The left flank of a dispensing robot's base joins deck, bridge column, cross members and end panels. Take x inward from its outer face, y from mid-length, z from its underside; the base is 500 mm long and 115 high. The 10 mm deck ends flush on top, its edge at x = 30.25, with M4 threads at x = 39, y = 0, ±110, ±220 and 4 mm pins at y = ±190. A column 120 wide lies on the outer face at y = 180, with M8 holes at y = 137, 180, 223 on z = 21 and 101, and pin holes at y = 143.5 and 216.5, z = 7. Leads enter it at z = 61 through a 30 mm way. A carriage hitting its buffer tips it outward with about 115 N m at its foot. Cross members meet the flank at z = 13.5, with M5 holes at x = 20.5, y = ±180, ±200. End panels have M4 holes at x = 22.5, z = 36 and 88. We need 300 a year.

Nearly everything here runs the full length, so I extrude it in 6063-T6 and saw it to 500 mm; 150 m a year carries a die. The section has a 16 x 6 mm ledge under the deck, two T-slots on the column's bolt lines, a rebate for the cross members and two screw ports for the end panels.

Slot nuts let the column settle on its dowels before it is tightened. If it tips outward about its bottom edge, the upper row holds 115 / 0.101 = 1,140 N, or about 380 N a screw. On 22 mm long nuts that bends the 3.5 mm slot lips with about 9 MPa.

The rebate's roof is 8 mm thick, for M5 threads. One deck pin meets a round hole, the other a slot 1 mm longer along y, so errors of pitch don't jam. The column's own pins are 10 mm long and pressed 5 mm deep into the solid foot, in holes 6 mm deep. The 30 mm way for the leads passes between the T-slots.

CAD program (CadQuery, mm):

```python
"""Left side."""

import cadquery as cq

CLEAR = {3: 3.4, 4: 4.5, 5: 5.5, 8: 9.0}
PORT_D, PORT_DEPTH = 3.3, 12  # screw ports of the profiles, tapped M4
SHEET = 1.5
DOWEL_D = 4
DOWEL_DEPTH = 6
DOWEL_PRESS, DOWEL_SLIP = DOWEL_D - 0.02, DOWEL_D + 0.02  # reamed
DOWEL_SLOT = 1  # each pair in the frame meets a round hole and a slot this much longer, in line with both pins
BASE_D, BASE_H = 500, 115
DECK_T = 10
SIDE_T, SIDE_WALL = 30, 3
SLOT_Z = (21, 101)
SLOT_OPEN, SLOT_WIDE, SLOT_LIP, SLOT_DEEP = 8.2, 16, 3.5, 11  # slot 8, for M8 slot nuts
TOP_SLOT_X, TOP_SLOT_W, TOP_SLOT_DEEP = 17, 9, 6
LEDGE_W, LEDGE_T, LEDGE_SCREW_X = 16, 6, 39
LEDGE_SCREW_Y = (-220, -110, 0, 110, 220)
LEDGE_DOWEL_Y = (-190, 190)
SIDE_PORT_X, SIDE_PORT_Z = 22.5, (36, 88)
CROSS_T = 12
CROSS_Y = 190
REBATE_X, REBATE_H, REBATE_ROOF = 13, CROSS_T + SHEET, 8
CROSS_SCREW_X, CROSS_SCREW_Y = 20.5, 10
TRUNK_D, TRUNK_Z = 30, 61  # way for the leads into the left column
COLUMN_Y = 430
COLUMN_DOWEL_Y, COLUMN_DOWEL_Z = 36.5, 7

COLUMN_DOWELS = [(k * COLUMN_DOWEL_Y, COLUMN_DOWEL_Z) for k in (-1, 1)]


def bar(points):
    """A section in x and z, run over the full depth of the base."""
    return cq.Workplane("XZ").polyline(points).close().extrude(BASE_D / 2, both=True)


def base_side():
    """The slotted side profile; x runs inward from its outer face."""
    inner, ledge = SIDE_T - SIDE_WALL, BASE_H - DECK_T
    roof, back = REBATE_H + REBATE_ROOF, SLOT_DEEP + 2.5
    low, high = SLOT_Z[0] + SLOT_WIDE / 2 + SIDE_WALL, SLOT_Z[1] - SLOT_WIDE / 2 - SIDE_WALL

    side = bar([
        (0, 0), (REBATE_X, 0), (REBATE_X, REBATE_H), (SIDE_T, REBATE_H), (SIDE_T, ledge - LEDGE_T),
        (SIDE_T + LEDGE_W, ledge - LEDGE_T), (SIDE_T + LEDGE_W, ledge), (SIDE_T, ledge), (SIDE_T, BASE_H), (0, BASE_H),
    ]).edges("|Y").edges("<X").fillet(1)
    side = side.cut(bar([
        (back, roof), (inner, roof), (inner, ledge), (back, ledge), (back, high + 5), (back - 5, high),
        (SIDE_WALL, high), (SIDE_WALL, low), (back - 5, low), (back, low - 5),
    ]))

    half = [(0, SLOT_OPEN / 2), (SLOT_LIP, SLOT_OPEN / 2), (SLOT_LIP, SLOT_WIDE / 2), (SLOT_DEEP - 3, SLOT_WIDE / 2), (SLOT_DEEP, SLOT_WIDE / 2 - 3)]
    for slot_z in SLOT_Z:
        side = side.cut(bar([(x, slot_z - z) for x, z in half] + [(x, slot_z + z) for x, z in reversed(half)]))
    side = side.cut(
        cq.Workplane("XZ").center(TOP_SLOT_X, BASE_H).rect(TOP_SLOT_W, 2 * TOP_SLOT_DEEP).extrude(BASE_D / 2, both=True)
    )

    ports = [(SIDE_PORT_X, z) for z in SIDE_PORT_Z]
    for x, z in ports:
        side = side.union(
            cq.Workplane("XZ").center(x, z).rect(12, 9).extrude(BASE_D / 2, both=True).edges("|Y").fillet(3)
        )
    side = side.cut(cq.Workplane("XZ").pushPoints(ports).circle(PORT_D / 2).extrude(BASE_D / 2, both=True))
    for y, depth in ((-BASE_D / 2, -PORT_DEPTH), (BASE_D / 2, PORT_DEPTH)):
        side = side.cut(cq.Workplane("XZ", origin=(0, y, 0)).pushPoints(ports).circle(4 / 2).extrude(depth))

    ledge_top = cq.Workplane("XY", origin=(LEDGE_SCREW_X, 0, ledge))
    side = side.cut(ledge_top.pushPoints([(0, y) for y in LEDGE_SCREW_Y]).circle(CLEAR[4] / 2).extrude(-LEDGE_T))
    side = side.cut(ledge_top.pushPoints([(0, LEDGE_DOWEL_Y[1])]).circle(DOWEL_SLIP / 2).extrude(-LEDGE_T))
    side = side.cut(
        ledge_top.pushPoints([(0, LEDGE_DOWEL_Y[0])]).slot2D(DOWEL_SLOT + DOWEL_SLIP, DOWEL_SLIP, 90).extrude(-LEDGE_T)
    )

    side = side.cut(
        cq.Workplane("YZ", origin=(0, COLUMN_Y - BASE_D / 2, 0))
        .pushPoints(COLUMN_DOWELS).circle(DOWEL_PRESS / 2).extrude(DOWEL_DEPTH)
    )
    return side.cut(
        cq.Workplane("XY", origin=(0, 0, REBATE_H)).pushPoints(cross_screws()).circle(5 / 2).extrude(REBATE_ROOF)
    )


def cross_screws():
    return [(CROSS_SCREW_X, end * CROSS_Y + k * CROSS_SCREW_Y) for end in (-1, 1) for k in (-1, 1)]


trunk = cq.Workplane("YZ", origin=(0, COLUMN_Y - BASE_D / 2, TRUNK_Z)).circle(TRUNK_D / 2).extrude(SIDE_T)

result = base_side().cut(trunk)
```
